A drone's arm folds about this pin, which also sets the friction that lets the unlatched arm sink slowly from level instead of dropping. Distances run along the pin from the hinge's middle.

- The fixed fork has one cheek from 10.2 to 17 mm with a 9 mm hole, and another from -10 to -17 mm with a 6 mm hole.
- Between them turns an eye with two flanged bushes, 20 mm over the flanges and 6.0 mm in the bore.
- The flanges must be squeezed against the second cheek with 1,100 N.
- Outside that cheek sit disc springs with a 6.2 mm bore, 1.5 mm thick under load, then a 1 mm washer and an M5 lock nut 6.2 mm high.
- Outside the first cheek, a flat face of the fork's body stands 7 mm from the axis.
- Flight loads the pin crosswise with 0.8 kN.
- Swinging the arm must not turn the nut.
- 800 a year, used wet.

The squeeze has to reach the bushes without bending the fork, so the pin is stepped. An 8.95 mm shoulder slides through the first cheek and bears on the nearer flange. It is 7.5 mm long, which keeps the head 0.5 mm off the cheek, and all of the nut's pull goes into the flanges.

The 5.95 mm shank runs 28 mm, to 1 mm beyond the second cheek, where it also centres the inner disc spring. In double shear it sees 800 / 2 / 27.8 = 14 MPa. The thread relief is the thinnest place at 3.9 mm, and 1,100 N gives 92 MPa there.

The 15 mm head has two flats, 13.8 mm apart. One lies 0.1 mm from the fork's face, so the pin can't follow the arm and work the nut loose. I turn it from 420 stainless, which stands the wet and can be hardened against wear.

The part in CadQuery (millimetres):

```python
"""Hinge pin. Its shoulder slides in one cheek of the fork and presses the eye's bushes against the other. A flat of its head lies against the fork's body, so that the arm can't turn the nut.
z = 0 is where the shoulder meets the shank, 10 mm from the hinge's middle; z runs toward the head."""

import cadquery as cq

LEAD = 0.4
SIDES = (-1, 1)
PIVOT = (7, -22)
PIVOT_D = 6
FORK_IN = 10
FORK_OUT = 17
PIN_HEAD_D, PIN_HEAD, PIN_LIFT, PIN_FLATS, PIN_SHOULDER_D, PIN_PLAY = 15, 2.5, 0.5, 2 * PIVOT[0] - 0.2, 9, 0.05
PIN_THREAD, PIN_END, PIN_RELIEF_D, PIN_RELIEF = 5, 9, 3.9, 1.3  # M5
HINGE_DISC, HINGE_DISCS, HINGE_SQUEEZE = (12.5, 6.2, 0.7, 0.3), 2, 0.2  # DIN 2093 A 12.5: outside, bore, thickness, cone
HINGE_STACK = HINGE_DISCS * HINGE_DISC[2] + HINGE_DISC[3] - HINGE_SQUEEZE
PIN_SHOULDER, PIN_SHANK = FORK_OUT - FORK_IN + PIN_LIFT, FORK_IN + FORK_OUT + HINGE_STACK - PIN_LIFT

head, shoulder, shank, relief, thread = PIN_HEAD_D / 2, (PIN_SHOULDER_D - PIN_PLAY) / 2, (PIVOT_D - PIN_PLAY) / 2, PIN_RELIEF_D / 2, PIN_THREAD / 2
top, start, end = PIN_SHOULDER + PIN_HEAD, -PIN_SHANK - PIN_RELIEF, -PIN_SHANK - PIN_END

pin = (
    cq.Workplane("XZ")
    .polyline([
        (0, top), (head, top), (head, PIN_SHOULDER), (shoulder, PIN_SHOULDER), (shoulder, 0), (shank, 0), (shank, LEAD - PIN_SHANK), (shank - LEAD, -PIN_SHANK),
        (relief, -PIN_SHANK), (relief, start), (thread, start), (thread, end + 0.5), (thread - 0.5, end), (0, end),
    ])
    .close()
    .revolve(360, (0, 0), (0, 1))
)
flats = (
    cq.Workplane("XY", origin=(0, 0, PIN_SHOULDER))
    .pushPoints([(i * (PIN_FLATS / 2 + 1), 0) for i in SIDES])
    .rect(2, PIN_HEAD_D)
    .extrude(PIN_HEAD)
)

result = pin.cut(flats)
```
